A harvester head's feed roller hangs on a welded arm, and this piece stiffens the arm's lowest plate. That plate is 20 mm thick and about 64 to 97 mm wide; it reaches from the arm's upright hub, 60 mm in diameter, to a pin 277 mm from the hub's axis. There, the roller pushes the plate down with up to 9.2 kN. A second plate lies parallel, with 122 mm clear between the two; in this piece's direction, it reaches 145 mm from the axis. Beyond 230 mm, a hub turns on the pin. On left-hand arms, a 15 mm lug is welded to the piece's side, 78 mm above the lowest plate. All neighbours are weldable structural steel. Quantity: 160 a year.

Left alone, the lowest plate would bend at the hub's edge under 9.2 kN × 247 mm = 2.3 kNm. At 92 mm wide and 20 mm thick, that is about 370 MPa, more than S355 yields at. A web on edge solves this with little weight.

The web is 15 mm S355, laser cut and welded to the hub and both plates. It fills the 122 mm between the plates and starts 30.1 mm from the axis, against the hub. Along the lowest plate it runs out to 190 mm. Only 87 mm then overhangs, which brings the plate down to about 150 MPa and leaves the turning hub its room.

The upper edge stops at 110 mm, within the shorter plate above. The outer edge slopes straight between the two.

The model, in build123d:

```python
"""Arm lower web."""

import math
from build123d import *

PLATE = 15
STOUT = 20
WELD_GAP = 0.1  # round a tube that is welded into a plate
HUB_D = 60
HUB_HOLE = HUB_D + 2 * WELD_GAP
ARM_FOOT_Z = 610
LINK_LUG_Z = 752
ARM_WEB_SHORT = 110
ARM_WEB_LONG = 190


def outline(*corners):
    """A face inside corners (x, y) or (x, y, radius)."""
    points, stops = [Vector(c[0], c[1]) for c in corners], []
    for k, corner in enumerate(corners):
        here = points[k]
        if len(corner) < 3:
            stops.append([here])
            continue
        back, on = (points[k - 1] - here).normalized(), (points[(k + 1) % len(points)] - here).normalized()
        half = math.acos(back.dot(on)) / 2
        reach = corner[2] / math.tan(half)
        stops.append([here + back * reach, here + (back + on).normalized() * corner[2] * (1 / math.sin(half) - 1), here + on * reach])
    edges = [Edge.make_three_point_arc(*stop) for stop in stops if len(stop) == 3]
    edges += [Edge.make_line(a[-1], b[0]) for a, b in zip(stops, stops[1:] + stops[:1]) if (a[-1] - b[0]).length > 1e-6]
    return Face(Wire(edges))


high = LINK_LUG_Z - ARM_FOOT_Z - STOUT
foot = ARM_WEB_LONG
top = ARM_WEB_SHORT
start = HUB_HOLE / 2

with BuildPart() as web:
    extrude(Plane.XZ * outline((start, 0), (foot, 0), (top, high), (start, high)), amount=PLATE / 2, both=True)

result = web.part
```
